Four of these hold and guide a toy robot's turning program ring, two on each face, and a child pulls each outward by 3 mm to free the ring; 400,000 a year. From the ring's axis and middle plane, the ring's face has a groove between 32.3 and 35.7 mm radius, whose outer rib ends at 7.85 mm and inner band at 10 mm, and a gear pushes the ring with up to 26 N, shared by the two clips on that face. The body's guide has its ceiling at 14 mm. There it is 10 mm wide out to 56.3 mm radius and widens to 13.4 mm beyond 51.95 mm, and from there its walls open by 0.6 degrees toward the middle plane. It has a catch recess below 2 mm that reaches 57.5 mm, and is open for fingers from 36 to 46.5 mm; a 7.4 mm square opening at 52.6 mm lets the part out to 26.5 mm, where a 10.6 mm cap is fixed with a 2.6 x 8 mm screw.

The part must slide, spring and carry the turning ring, so it is moulded in acetal, without side cores.

A 3 mm plate, 9.8 mm wide, lies in the guide 8 to 11 mm from the middle plane, which leaves exactly the 3 mm of travel. Its hook reaches into the groove to 5.25 mm. That is 2.6 mm past the rib, so a full pull clears the ring by 0.4 mm.

The ring can drag the hook inward and cock the plate. Shoulders 12.4 mm wide at the back bear on the guide's step with only about 0.1 mm of play and stop that: 0.05 mm at the ceiling, and the rest from the guide's draft.

A leaf, 1.1 mm thick at its root and 5 mm wide, hangs from the back edge and catches about 0.8 mm behind the guide's wall. Bending it out strains its root by about 3 %. I expect a pull of about 10 N, to be tested.

The fingers pull under the cap's rim, which overhangs the stem by about 1.8 mm. The three ribs only help to steady the clip, as they have no face that looks inward. The 7.2 mm square stem is hollow below its screw hole, to keep the walls even.

CAD program (build123d, mm):

```python
"""Ring clip. Its hook runs in the groove of the ring's face, and its shoulders take the hook's pull, so that the ring stays in mesh.
A detent keeps it in until it is pulled with about 10 N."""

import math
from build123d import *

DRAFT = 0.6
LEAD_IN = 0.3


def polar(r, angle, at=(0, 0)):
    return at[0] + r * math.cos(math.radians(angle)), at[1] + r * math.sin(math.radians(angle))


SCREW_L = 8
PILOT = 2.0
BAND_R = 32.3
GROOVE_R = 35.6
RIB_X = 7.85
CLIP_R, CLIP_STEM, CLIP_W, CLIP_IN, CLIP_T, CLIP_END, CLIP_TRAVEL = 52.6, 7.2, 9.8, 8, 3, 26.5, 3
CRADLE_R = (36, 59)
BRIDGE_R = 46.5
WAY_PLAY = 0.1
CLIP_BACK = CLIP_R + CLIP_STEM / 2
SHOULDER_R = 52
SHOULDER_W = 12.4
DETENT_W = 5
DETENT_T = 1
DETENT_CATCH = 0.8
DETENT_AT = 2


def disc(d, at=(0, 0)):
    with BuildSketch() as sketch:
        with Locations(at[:2]):
            Circle(d / 2)
    return sketch.sketch


def outline(corners):
    """A polygon; a third number rounds that corner."""
    if sum(a[0] * b[1] - b[0] * a[1] for a, b in zip(corners, [*corners[1:], corners[0]])) < 0:
        corners = corners[::-1]
    with BuildSketch() as sketch:
        Polygon(*[c[:2] for c in corners], align=None)
        for c in corners:
            if len(c) > 2:
                fillet(sketch.vertices().sort_by_distance((c[0], c[1], 0))[0], c[2])
    return sketch.sketch


def box(x0, x1, y0, y1, r=0):
    return outline([(x, y, r)[: 3 if r else 2] for x, y in ((x0, y0), (x1, y0), (x1, y1), (x0, y1))])


def square(w, h, at=(0, 0), r=0):
    return box(at[0] - w / 2, at[0] + w / 2, at[1] - h / 2, at[1] + h / 2, r)


def sector(r0, r1, a0, a1, at=(0, 0)):
    with BuildSketch() as sketch:
        with BuildLine():
            for r in (r0, r1):
                ThreePointArc(polar(r, a0, at), polar(r, (a0 + a1) / 2, at), polar(r, a1, at))
            for a in (a0, a1):
                Line(polar(r0, a, at), polar(r1, a, at))
        make_face()
    return sketch.sketch


def prism(sketch, a, b, on=Plane.XY, draft=None, edge=0, bevel=0):
    """Solids from level a to level b that narrow toward b if they are over 3 deep; edge rounds and bevel chamfers that end."""
    draft = DRAFT * (abs(b - a) > 3.001) if draft is None else draft
    way, solids = on.z_dir * math.copysign(1, b - a), []
    for face in [f for s in (sketch if isinstance(sketch, list) else [sketch]) for f in s.faces()]:
        solid = Solid.extrude(on.offset(a).location * face, way * abs(b - a))
        if draft:
            solid = solid.draft([f for f in solid.faces() if abs(f.normal_at().dot(way)) < 0.01], Plane(on.offset(a).origin, z_dir=way), draft)
        if edge or bevel:
            rim = max(solid.faces(), key=lambda f: f.center().dot(way)).outer_wire().edges()
            solid = solid.fillet(edge, rim) if edge else solid.chamfer(bevel, None, rim)
        solids.append(solid)
    return solids


def pad(sketch, a, b, **how):
    add(prism(sketch, a, b, **how))


def pocket(sketch, a, b, **how):
    add(prism(sketch, a, b, **how), mode=Mode.SUBTRACT)


def turning(corners, at=(0, 0), mode=Mode.ADD):
    """A section (radius, level) revolved about Z."""
    add(Pos(*at) * Solid.revolve(Plane.XZ.location * outline(corners).face(), 360, Axis.Z), mode=mode)


def mouth(d, level, way, at=(0, 0)):
    """The lead-in of a bore that runs that way from that level."""
    turning([(0, level), (d / 2 + LEAD_IN, level), (d / 2 - LEAD_IN, level + 2 * way * LEAD_IN), (0, level + 2 * way * LEAD_IN)], at, Mode.SUBTRACT)


far, crest = CLIP_BACK, CLIP_BACK + WAY_PLAY + 0.1 + DETENT_CATCH
leaf = [(far - DETENT_T - 0.1, CLIP_IN), (far, CLIP_IN), (far + 0.07, DETENT_AT + 0.1), (crest, DETENT_AT - DETENT_CATCH), (crest, 0.8), (far + 0.2, 0.4), (far - DETENT_T + 0.05, 0.4)]
with BuildPart() as part:
    pad(box(BAND_R - 1, far, -CLIP_W / 2, CLIP_W / 2) - disc(2 * BAND_R + 0.1), CLIP_IN, CLIP_IN + CLIP_T)
    pad(box(SHOULDER_R, far, -SHOULDER_W / 2, SHOULDER_W / 2), CLIP_IN, CLIP_IN + CLIP_T)
    pad(sector(BAND_R + 0.05, GROOVE_R, -7, 7), CLIP_IN, RIB_X - CLIP_TRAVEL + 0.4, bevel=0.4)
    grip = [(CRADLE_R[0] + 0.3, CLIP_IN + 1), (BRIDGE_R - 1, CLIP_IN + 1), (BRIDGE_R - 1, 14, 1), (42.5, 16.5, 2), (39.5, 13.5, 3), (CRADLE_R[0] + 0.3, 13.3, 0.8)]
    for t in (-3.6, 0, 3.6):
        add(prism(square(20, 1.9, (41, t)), CLIP_IN + 1, 17)[0] & prism(outline(grip), -6, 6, on=Plane.XZ, draft=0)[0])
    add(prism(outline(leaf), -6, 6, on=Plane.XZ, draft=0)[0] & prism(square(6, DETENT_W, (far, 0)), CLIP_IN, 0)[0])
    pad(square(CLIP_STEM, CLIP_STEM, (CLIP_R, 0), 1), CLIP_IN + CLIP_T, CLIP_END)
    pocket(square(CLIP_STEM - 2.6, CLIP_STEM - 2.6, (CLIP_R, 0)), CLIP_IN, CLIP_END - SCREW_L - 0.5)
    pocket(disc(PILOT + 0.1, (CLIP_R, 0)), CLIP_END, CLIP_END - SCREW_L - 0.5)
    mouth(PILOT, CLIP_END, -1, (CLIP_R, 0))

result = part.part
```
